- Bearing and thrust plate for a hand-cranked feed screw, bolted over a 16 mm hole in the end of an iron frame.
- Datum: the screw's axis. The screw has a 10.95 mm journal. Its 15 mm flange bears on the plate's inner face, with a small root radius in the corner. A graduated collar, 18 mm in diameter, bears on the outer face.
- The frame has two M5 threads, 20 mm either side of the axis.
- A moving saddle passes 18 mm above the axis; its rails, 28 mm or more to either side, pass 9 mm above. The machine table lies 18 mm below.
- The collar's marks need something to be read against, seen from above.
- Load: 300 N along the screw, either way. When the screw pushes outward, only the bolts hold the plate.
- Oil, chips, damp hands. Needed: 5,000 a year.

Pushed outward, the plate is a strip carried by two bolts 40 mm apart. Across the bore its section is (24 - 11) x 3² / 6 = 19.5 mm³, and 300 x 40 / 4 = 3,000 Nmm gives 154 MPa. Mild steel S235 takes that at 3 mm; at 2 mm it would see about 350 MPa and yield.

The outline is a 24 mm circle drawn out to two 15 mm ears. It keeps metal round the bore and 4.75 mm beside each bolt hole, more than the thickness, so it stamps cleanly. It also reaches only 12 mm above and below the axis and 27.5 mm to each side, clear of saddle, rails and table.

The bore is reamed to 11 mm. Its inner edge has a 0.5 mm chamfer, so the flange seats on its face and not on its root radius. A small dot, 10 mm above the axis, shows just outside the collar as the index. The plate is chrome plated against rust.

CAD program (CadQuery, mm):

```python
"""Long plate. Origin: on the screw's axis, at the inner face. The outer face lies toward +z, and -y points up in use."""

import math

import cadquery as cq

BREAK = 0.5
M5_CLEAR = 5.5
LONG_BOLTS = 40
JOURNAL_D = 11
PLATE_T = 3
PLATE_R = 12
EAR_R = 7.5
INDEX_D, INDEX_H, INDEX_AT = 1.5, 0.4, 10  # dot that the dial is read against

# the straight flanks are tangent to the middle circle and the ears
ear_x = LONG_BOLTS / 2
cos_a = (PLATE_R - EAR_R) / ear_x
sin_a = math.sqrt(1 - cos_a**2)
mid_x, mid_y = PLATE_R * cos_a, PLATE_R * sin_a
end_x, end_y = ear_x + EAR_R * cos_a, EAR_R * sin_a

result = (
    cq.Workplane("XY")
    .moveTo(end_x, end_y)
    .threePointArc((ear_x + EAR_R, 0), (end_x, -end_y))
    .lineTo(mid_x, -mid_y)
    .threePointArc((0, -PLATE_R), (-mid_x, -mid_y))
    .lineTo(-end_x, -end_y)
    .threePointArc((-ear_x - EAR_R, 0), (-end_x, end_y))
    .lineTo(-mid_x, mid_y)
    .threePointArc((0, PLATE_R), (mid_x, mid_y))
    .close()
    .extrude(PLATE_T)
    .faces(">Z")
    .workplane(origin=(0, 0, PLATE_T))
    .rarray(LONG_BOLTS, 1, 2, 1)
    .hole(M5_CLEAR)
    # the chamfer clears the root radius of a turned shoulder
    .faces("<Z")
    .workplane(origin=(0, 0, 0))
    .cskHole(JOURNAL_D, JOURNAL_D + 2 * BREAK, 90)
    .faces(">Z")
    .workplane(origin=(0, -INDEX_AT, PLATE_T))
    .circle(INDEX_D / 2)
    .cutBlind(-INDEX_H)
)
```
